This part carries the pan joint and pan servo of a small turret. Sizes are in mm from the pan axis and the top of the base's roof.

1. The roof is 2 thick, from x −88 to 89 and y ±40, with a 47 hole on the axis and an open gap from x −20 to 45 ahead of y −33. Its M3 nuts are at (−51.5, ±33), (60.5, ±33) and (77, ±33), with four more for a guard's spacers at (−73, ±33) and (66, ±10).
2. On top, centred on the axis: a post, foot 43, spigot 24 x 1.5. Below: a slip ring flange, 44. Three M3 screws on a 35 circle, the first on +x, join them.
3. The servo's shaft is at (24, −45). Its lug holes, 49 x 10, centre on (14, −45), lug tops 12.5 below the roof's top. Its 20 horn turns at heights 0.5 to 3.
4. Loads: 17 N·m tipping the post; 192 N at the servo's pinion.
5. Wet indoor use; 200 a year.

Everything here lies in one plane, so the deck is a flat laser-cut plate of 5052 aluminium, painted against bead water. At 2 mm it is thicker than the post's 1.5 mm spigot, which therefore cannot touch the slip ring below. On the side that tipping presses down, the roof supports the plate to within 2 mm of the post's foot; on the other its screws hold it down.

A tongue from x −17 to 44 reaches over the roof's gap to y −56. The servo hangs from it at four points: two clinched standoffs in 4.2 mm holes at x −10.5, and two screwed spacers at x 38.5. 

The horn turns partly within the plate's thickness and needs a 21.5 mm opening. A round hole would leave only 0.25 mm to the tongue's edge, so I run it out as an open slot. The slot's edge lies only 3.75 and 4.6 mm from the centres of the two holes at x 38.5, where a clinched M3 standoff needs about 6: pressing would bulge the edge and weaken its hold. These two holes are therefore 3.4 mm, countersunk to 6.3 mm from above, which still leaves 0.6 mm to the slot. They take countersunk M3 x 6 screws, flush because the pinion turns 1 mm above the plate, into threaded spacers 12 mm long. These end level with the two standoffs, 0.5 mm above the lugs, which leaves room for the flanges of the lugs' bushes. The centre hole is 24.2 mm and locates the post; the screw holes are 3.4 mm and leave that location free.

CAD program (CadQuery, mm):

```python
"""Deck."""

import cadquery as cq

SHEET = 2
CLEAR_M3 = 3.4
CLINCH_HOLE = 4.2
SINK_M3 = 6.3  # countersink for a flush M3 head
SERVO_GAP = (-20, 45)
DECK_X0, DECK_X1, DECK_HALF, TONGUE_Y = -86, 86, 38, -56
DECK_SCREWS = [(x, s * 33) for s in (-1, 1) for x in (-51.5, 60.5, 77)]
GUARD_POSTS = [(x, s * y) for s in (-1, 1) for x, y in ((-73, 33), (66, 10))]
PAN_SERVO_X, PAN_SERVO_Y = 24, -45
SERVO_MID = -10
SERVO_HOLES = [(SERVO_MID + a * 24.5, b * 5) for a in (-1, 1) for b in (-1, 1)]  # standard servo pattern, 49 x 10
HORN_D = 20
POST_SPIGOT = 24
SLIP_R = 17.5

a, b = SERVO_GAP[0] + 3, SERVO_GAP[1] - 1
servo_holes = [(PAN_SERVO_X + x, PAN_SERVO_Y + y) for x, y in SERVO_HOLES]

deck = (
    cq.Workplane("XY")
    .polyline([(DECK_X0, -DECK_HALF), (a, -DECK_HALF), (a, TONGUE_Y), (b, TONGUE_Y), (b, -DECK_HALF), (DECK_X1 - 4, -DECK_HALF), (DECK_X1, -26),
               (DECK_X1, 26), (DECK_X1 - 4, DECK_HALF), (DECK_X0, DECK_HALF)])
    .close()
    .extrude(SHEET)
    .edges("|Z")
    .fillet(2)
)
deck = (
    deck.faces(">Z")
    .workplane(origin=(0, 0, 0))
    .pushPoints([(PAN_SERVO_X, PAN_SERVO_Y - 10)])
    .slot2D(20 + HORN_D + 1.5, HORN_D + 1.5, 90)
    .cutThruAll()
    .pushPoints([(0, 0)])
    .hole(POST_SPIGOT + 0.2)
    .pushPoints(DECK_SCREWS + GUARD_POSTS)
    .hole(CLEAR_M3)
    .polarArray(SLIP_R, 0, 360, 3)
    .hole(CLEAR_M3)
    .pushPoints(servo_holes[:2])
    .hole(CLINCH_HOLE)
    .pushPoints(servo_holes[2:])  # too near the slot to clinch, so spacers are screwed on here
    .cskHole(CLEAR_M3, SINK_M3, 90)
)

result = deck
```
